We need the pressure barrel for a short air cylinder: 50.8 mm finished bore, 17.2 bar, greased for life, 500 mm/s, 5 million cycles.

It stands between two caps, each with a 57.2 H8 seat, 4.05 mm deep, that has a flat floor and a 0.8 mm lead-in at 30°. The piston is 9.41 mm thick, stops on both floors and must travel 8.89 mm between them. Measured from its front face, its nitrile X-ring lies in a groove from 1.0 to 4.0 mm and its guide band in one from 5.0 to 8.3 mm. The piston enters from one end with its seal fitted.

Seal each end in its cap with a stock O-ring, 53.70 x 1.78. Eight screws clamp the caps together with up to 30 kN, all of it through this part. Other strokes will need other lengths. 2,000 a year.

Length is the stroke here: 9.41 + 8.89 = 18.30 mm, faced to size. The ring is turned from 6061-T6 tube, outside and bore in one chucking, then hard anodised for wear, with the bore polished last. It is bored to 50.85 mm because the coating closes it.

Each end has a step 54.5 mm across and 2.4 mm wide. It stretches the O-ring 1.5% and squeezes it 24% against the seat's wall. The end face inside the ring bears on the cap's floor, so clamping doesn't change the squeeze. That face is about 218 mm², so 30 kN makes 138 MPa, about half of yield.

Inside, a 20° lead-in lets the piston seal enter from either end. It is only 1.0 mm long, so seal and band stay on the straight bore at both stops. The 57.1 mm outside centres the barrel in its seats.

The part in build123d (millimetres):

```python
"""Barrel. A ring of tube. Each end has a lead-in for the piston seal inside, and a step for its O-ring outside."""

import math
from build123d import *

BORE = 50.8
GROOVE_EDGE = 0.15  # broken mouths of the seals' grooves
LIP_LEAD = 1.0  # length of the bore's lead-ins, which the piston seal passes
LIP_ANGLE = 20
LIP_RISE = LIP_LEAD * math.tan(math.radians(LIP_ANGLE))
GAP = 10.2  # open length between the caps
SEAT_D = 57.2  # pilots the barrel, and its wall is the O-ring's sealing face
SEAT_DEPTH = 4.05
GLAND_W = 2.4  # filled to 78%
GLAND_DEPTH = 1.35  # 24% squeeze
GLAND_R = 0.4  # the step's inside corner
GLAND_D = SEAT_D - 2 * GLAND_DEPTH
BARREL_OD = SEAT_D - 0.1  # 2 1/4 in once it is anodised
BARREL_ID = BORE + 0.05  # hard anodising closes it to 2.000 in, +0.003/-0
BARREL_L = GAP + 2 * SEAT_DEPTH


def circles(shape, d, z):
    """The round edges of diameter d that lie at height z."""
    return [e for e in shape.edges().filter_by(GeomType.CIRCLE) if abs(2 * e.radius - d) < 1e-3 and abs(e.arc_center.Z - z) < 1e-3]


with BuildPart() as barrel:
    with BuildSketch(Plane.XZ):
        with BuildLine():
            Polyline((BARREL_ID / 2 + LIP_RISE, 0), (GLAND_D / 2, 0), (GLAND_D / 2, GLAND_W), (BARREL_OD / 2, GLAND_W),
                     (BARREL_OD / 2, BARREL_L - GLAND_W), (GLAND_D / 2, BARREL_L - GLAND_W), (GLAND_D / 2, BARREL_L),
                     (BARREL_ID / 2 + LIP_RISE, BARREL_L), (BARREL_ID / 2, BARREL_L - LIP_LEAD), (BARREL_ID / 2, LIP_LEAD), close=True)
        make_face()
    revolve(axis=Axis.Z)
    for end, shoulder in ((0, GLAND_W), (BARREL_L, BARREL_L - GLAND_W)):
        chamfer(circles(barrel, GLAND_D, end) + circles(barrel, BARREL_OD, shoulder), GROOVE_EDGE)
        fillet(circles(barrel, GLAND_D, shoulder), GLAND_R)

result = barrel.part
```
